The tray of a table fruit press carries the fruit under pressure, catches the juice and leads it to a spout.

Datum: the press axis and the flat steel support on which the tray stands.

- Four ribs on the support, 16 mm high and 5 thick, 29 and 87 mm either side of the axis, carry the pressed area. Their outer corners lie on a 122 mm radius, and their ends slope inwards.
- Basket: bottomless, 252 mm bore, 0.8 mm wall; stands in the tray and must be centred within about 1 mm.
- Jacket: loose, 274 mm bore; stands round the basket. Juice runs down on both sides of its edge.
- Spout: tube 25 mm outside, 22 inside, fixed underneath, 138 mm in front of the axis. The support is notched round it to a radius of 18 mm.
- Frame uprights: inner faces 184 mm left and right.
- Pulp must not reach the outlet.
- Pressure in the basket 0.2 MPa, at worst 0.5.
- Lifted out and washed after use. Food contact. 3,000 a year.

The ribs suggest the shape. I raise the middle by 16 mm, so that it bears on them while the gutter round it lies on the support. The raised floor fills the basket's bottom, which keeps pulp from its lower edge and from the outlet. Its foot, at a radius of 125.5 mm, centres the basket within 0.5 mm.

Between ribs the sheet spans 53 mm. In 2 mm stainless 304 that is 0.2 x 53² / 12 / 0.67 = 70 MPa, and 175 at worst, against 210.

The gutter is flat out to 149 mm, with room for the jacket. The 19 mm drain reaches from 128.5 to 147.5 mm, so with the jacket centred it is open on both sides of the jacket's edge.

The outer wall slopes at 60° to a turned-down rim, 350 mm across and 26 high, 9 mm clear of each upright. Such an open wall draws easily. The tray is drawn from a disc, restruck for the floor, trimmed, then pierced, so that the hole stays round. Polishing follows the spout's weld. The trim alone would leave a sharp 45° corner under the rim, just where fingers lift the tray, so I have it rounded to a radius of 0.5 mm before polishing.

CAD program (CadQuery, mm):

```python
"""Tray."""

from math import cos, radians, sin, tan
import cadquery as cq

TRAY_D, TRAY_H, TRAY_T = 350, 26, 2
TRAY_FLAT_R, TRAY_SLOPE, TRAY_FILLET, TRAY_RIM_R = 149, 60, 6, 4  # radii inside the bends
TRAY_DROOP = 45  # the rim turns down
TRIM_R = 0.5  # rounds the trimmed corner under the rim, where fingers lift the tray
DRAIN_D, DRAIN_Y = 19, -138  # in the gutter outside the basket, open to both sides of the jacket's edge
FLOOR_H, FLOOR_FOOT_R, FLOOR_SLOPE = 16, 125.5, 85
FLOOR_ROOT, FLOOR_EDGE = 2, 4  # radii inside its bends


def bend(center, radius, start, sweep):
    """The start, middle and end points of an arc."""
    angles = [radians(start + sweep * part) for part in (0, 0.5, 1)]
    return [(center[0] + radius * cos(a), center[1] + radius * sin(a)) for a in angles]


def tray_skin(depth):
    """The tray's half section at a depth under its wet face: raised floor, gutter, sloping wall, rim turned down."""
    slope = radians(FLOOR_SLOPE)
    root, root_r = (FLOOR_FOOT_R, TRAY_T + FLOOR_ROOT), FLOOR_ROOT + depth
    edge_r = FLOOR_EDGE + TRAY_T - depth
    step = FLOOR_H - FLOOR_EDGE - root[1]
    edge = (root[0] - (step * cos(slope) + FLOOR_ROOT + TRAY_T + FLOOR_EDGE) / sin(slope), root[1] + step)

    slope = radians(TRAY_SLOPE)
    foot, foot_r = (TRAY_FLAT_R, TRAY_T + TRAY_FILLET), TRAY_FILLET + depth
    rim_r = TRAY_RIM_R + TRAY_T - depth
    rise = TRAY_H - TRAY_T - TRAY_RIM_R - foot[1]
    rim = (foot[0] + (rise * cos(slope) + TRAY_FILLET + TRAY_T + TRAY_RIM_R) / sin(slope), foot[1] + rise)
    crown = bend(rim, rim_r, 90 + TRAY_SLOPE, -TRAY_SLOPE - TRAY_DROOP)
    x, y = crown[-1]

    return [
        (0, edge[1] + edge_r),
        *bend(edge, edge_r, 90, -FLOOR_SLOPE),
        *bend(root, root_r, -90 - FLOOR_SLOPE, FLOOR_SLOPE),
        *bend(foot, foot_r, -90, TRAY_SLOPE),
        *crown,
        (TRAY_D / 2, y - (TRAY_D / 2 - x) * tan(radians(TRAY_DROOP))),
    ]


def trace(profile, skin):
    """Draw a skin from its first point, with a straight before and after each bend."""
    for i in range(1, len(skin) - 1, 3):
        profile = profile.lineTo(*skin[i]).threePointArc(skin[i + 1], skin[i + 2])
    return profile.lineTo(*skin[-1])


wet, dry = tray_skin(0), tray_skin(TRAY_T)
profile = trace(cq.Workplane("XZ").moveTo(*wet[0]), wet)
corner_z = dry[-1][1] + TRIM_R / tan(radians((90 - TRAY_DROOP) / 2))
corner = bend((TRAY_D / 2 - TRIM_R, corner_z), TRIM_R, 0, -90 - TRAY_DROOP)
profile = profile.lineTo(*corner[0]).threePointArc(*corner[1:])
profile = trace(profile, dry[::-1]).close()
tray = profile.revolve(360, (0, 0, 0), (0, 1, 0))

drain = (
    cq.Workplane("XY", origin=(0, DRAIN_Y, -TRAY_T))
    .circle(DRAIN_D / 2)
    .extrude(3 * TRAY_T)
)

result = tray.cut(drain)
```
